Half the weight of a dresser's six drawers comes down in the middle, on one foot. Heights z are in mm from the floor.

- An 18 thick partition rests on the foot at z = 179.
- The foot is held in a socket 18.1 (side to side) x 74.2 (front to back), open at both ends, from z = 136 to 179.
- It stands on an M6 levelling glide: pad 18 across and 3 thick, stem 25 long. The glide screws into a knurled steel insert, 7.8 across and 20 long, with a flange 14 across and 1.2 thick.
- The glide must extend at least 5 for hollow floors, and shorten a little.
- Load: 1.3 kN down. When the full dresser is pushed along the wall, 650 N acts sideways at the floor.
- It is seen from the front, under a white case.
- 500 are needed each year.

The foot is an ash board, 18 mm thick, with its grain upright, so the partition's load runs along the fibres. It is routed to one outline and painted.

Sideways, the worst place is where it enters the socket: 650 x 136 = 88 N m on a section of 74 x 18 mm, or 22 MPa, which ash bears easily. Lower down the moment shrinks, so the foot can taper to 46 mm at the toe.

The wood ends 6 mm above the floor. Pad and flange take 4.2 mm of that, which leaves 1.8 mm for shortening.

An 8 mm hole, 28 mm deep, lets the insert slip in and be set in epoxy. A wedging insert could split the 5 mm walls. The flange carries the load: 1,300 N on 104 mm² of end grain is 13 MPa.

CAD program (FreeCAD, mm):

```python
"""Centre foot."""

import FreeCAD as App
import Part
from FreeCAD import Vector

BOARD = 18
CLEAR = 159  # under the rails and the sides
FOOT_TOP = 74
FOOT_TOE = 46
FOOT_END = 6
CLEAT_T = 25
NUT_D = 8
STEM_L = 25
RAIL_T = 20
SILL = CLEAR + RAIL_T
CLEAT_Z = SILL - BOARD - CLEAT_T

profile = Part.makePolygon(
    [
        Vector(-BOARD / 2, -FOOT_TOE / 2, FOOT_END),
        Vector(-BOARD / 2, FOOT_TOE / 2, FOOT_END),
        Vector(-BOARD / 2, FOOT_TOP / 2, CLEAT_Z),
        Vector(-BOARD / 2, FOOT_TOP / 2, SILL),  # through the socket, up to the partition
        Vector(-BOARD / 2, -FOOT_TOP / 2, SILL),
        Vector(-BOARD / 2, -FOOT_TOP / 2, CLEAT_Z),
        Vector(-BOARD / 2, -FOOT_TOE / 2, FOOT_END),
    ]
)
foot = Part.Face(profile).extrude(Vector(BOARD, 0, 0))
foot = foot.cut(Part.makeCylinder(NUT_D / 2, STEM_L + 3, Vector(0, 0, FOOT_END)))

result = foot
Part.show(result)
```
